Flat chips, 5 x 2.5 x 1.2 mm, queue in an open groove on a vibrating plate. This piece closes the outer part of the groove from above, so that they cannot rear up.

Datum: bowl axis; x right, y rear.
- Groove: 2.9 wide, 1.8 deep. Its outer wall has radius 91.3 about (22, 0), then runs straight at x = 113.3 to the plate's end at y = -33.
- The plate reaches 13 mm outside that wall.
- Another cover occupies everything beyond the 65° ray from the datum.
- A second guide roofs the inner side and starts 2.7 mm inside the outer wall. A needle must pass between the two.
- M4 threads at (49.9, 94.3), (97.3, 63.2), (117, 25.4) and (120.3, -18).
- A screw head, 7 mm across and 4 high, stands on the plate at (61.2, 90.1).
- 300 a year.

The guide only has to stay flat and cover enough of the groove, so it is 2 mm sheet in 304 stainless, laser-cut and tumbled, with no machining.

It overlaps the groove by 2 mm from the outer wall. That leaves a 0.7 mm slit to the other guide, wide enough for a needle and too narrow for a chip, whose smallest side is 1.2. Where no inner guide follows, the groove is still open by only 0.9.

Outside the wall it runs on for 13 mm to the edge of the plate, which gives room for a row of M4 screws well clear of the chips. Their holes are 4.5. A fifth hole, 7.5 wide, drops over the screw head that stands on the plate, so the guide lies flat and can come off without loosening that screw. The end at the 65° ray is cut to meet the neighbouring cover.

The model, in CadQuery:

```python
"""Outer guide."""

from math import cos, radians, sin
import cadquery as cq

CLEAR = {3: 3.4, 4: 4.5, 5: 5.5, 6: 6.6, 8: 8.5, 10: 11}


def polar(r, angle, centre=(0, 0)):
    return centre[0] + r * cos(radians(angle)), centre[1] + r * sin(radians(angle))


BOWL_D = 228
TRACK_W = 12
TRACK_R = 86
LEFT = (0, TRACK_W / 4)
JOINT = 0.2
STEP = 0.3
FENCE_START = 65
LEDGE_W = 2
LEDGE_Y = TRACK_R + LEFT[1] + LEDGE_W  # the wall that leads the chips to the groove, at x = 0
LANE_R = LEDGE_Y + STEP  # the outer wall of the outlet lane
LANE_AT = (22, 0)
OUTLET_END = -33
LIP = 2
GUIDE_W = 13
GUIDE_T = 2
SCREW_R, HEAD_ROOM = LANE_R + 7, 7.5
SEAT_SCREW = polar(SCREW_R, 73.5, LANE_AT)
SUNK_SCREW = polar(SCREW_R, 66.5, LANE_AT)
GUIDE_SCREWS = [polar(SCREW_R, 40, LANE_AT), polar(SCREW_R, 15, LANE_AT), (LANE_AT[0] + SCREW_R, -18)]


def sector(first, last, centre=(0, 0)):
    """A wedge wider than the bowl, anticlockwise from first to last."""
    points = [centre, *[polar(BOWL_D, first + (last - first) * k / 3, centre) for k in range(4)]]
    return cq.Workplane("XY").polyline(points).close().extrude(GUIDE_T)


def lane(offset):
    """All that lies inside the wall of the outlet lane, moved out by offset."""
    r = LANE_R + offset
    return (
        cq.Workplane("XY")
        .moveTo(LANE_AT[0], r)
        .lineTo(JOINT, r)
        .lineTo(JOINT, OUTLET_END)
        .lineTo(LANE_AT[0] + r, OUTLET_END)
        .lineTo(LANE_AT[0] + r, 0)
        .threePointArc(polar(r, 45, LANE_AT), (LANE_AT[0], r))
        .close()
        .extrude(GUIDE_T)
    )


guide = (
    lane(GUIDE_W)
    .cut(lane(-LIP))
    .intersect(sector(-30, FENCE_START))
)
screws = (
    cq.Workplane("XY")
    .pushPoints([SEAT_SCREW, *GUIDE_SCREWS])
    .circle(CLEAR[4] / 2)
    .extrude(GUIDE_T)
)
head = cq.Workplane("XY").moveTo(*SUNK_SCREW).circle(HEAD_ROOM / 2).extrude(GUIDE_T)

result = guide.cut(screws).cut(head)
```
